Beside each load on a robot's fork stands a finger that keeps a bundle of tubes from sliding off sideways. It hangs under a crossbar 14 mm thick, which has two M4 threads on its centreline, 36 mm apart. Take the point midway between them as zero: the bar ends 28 mm to the outside, the bundle's flank runs 42 mm to the inside, from 29 to 229 mm ahead, and the fork's front edge is 278 ahead. The bundle pushes with 24 N at most; a careless knock at the tip may reach 35 N from any side. We use 600 a year.

The push comes from the side, so a flat strip on its broad face is the right way round. It is 3 mm thick and 16 wide, and ends 251 mm ahead: past the bundle, but behind the fork's front edge.

A knock of 35 N up or down is the worse case. Where the strip begins, 211 mm from the tip, it gives 35 × 211 / 24 = 308 MPa. 7075-T6 stands that; soft sheet would stay bent. The same force from the side gives only 58 MPa.

The root widens to 56 mm to take both screws, so the finger can't swivel, and ends level with the bar. The front tapers to 6 mm so that it finds its way past the bundle. It is laser cut with its two holes and tumbled smooth, as it rubs on paper.

The model, in build123d:

```python
"""Tine."""

from build123d import *

CLEARANCE = {2.5: 2.9, 3: 3.4, 4: 4.5, 5: 5.5, 6: 6.6, 8: 9}
PLATE_CORNER = 2
BAR_THICK = 14
TINE_THICK = 3
TINE_LENGTH = 258
TINE_ROOT = 56
TINE_WIDTH = 16
TINE_SCREWS = 36
TINE_HOLES = [(0, side * TINE_SCREWS / 2) for side in (1, -1)]


def both_sides(half):
    return half + [(x, -y) for x, y in half[::-1] if y]


TINE_OUTLINE = both_sides([(-BAR_THICK / 2, TINE_ROOT / 2), (12, TINE_ROOT / 2), (40, TINE_WIDTH / 2), (TINE_LENGTH - 40, TINE_WIDTH / 2), (TINE_LENGTH - BAR_THICK / 2, 3)])
points = TINE_OUTLINE
holes = TINE_HOLES
d = CLEARANCE[4]
thick = TINE_THICK

with BuildPart() as plate:
    with BuildSketch() as flat:
        Polygon(*points[::-1], align=None)
        fillet(flat.vertices(), PLATE_CORNER)
        with Locations(*holes):
            Circle(d / 2, mode=Mode.SUBTRACT)
    extrude(amount=thick)

result = plate.part
```
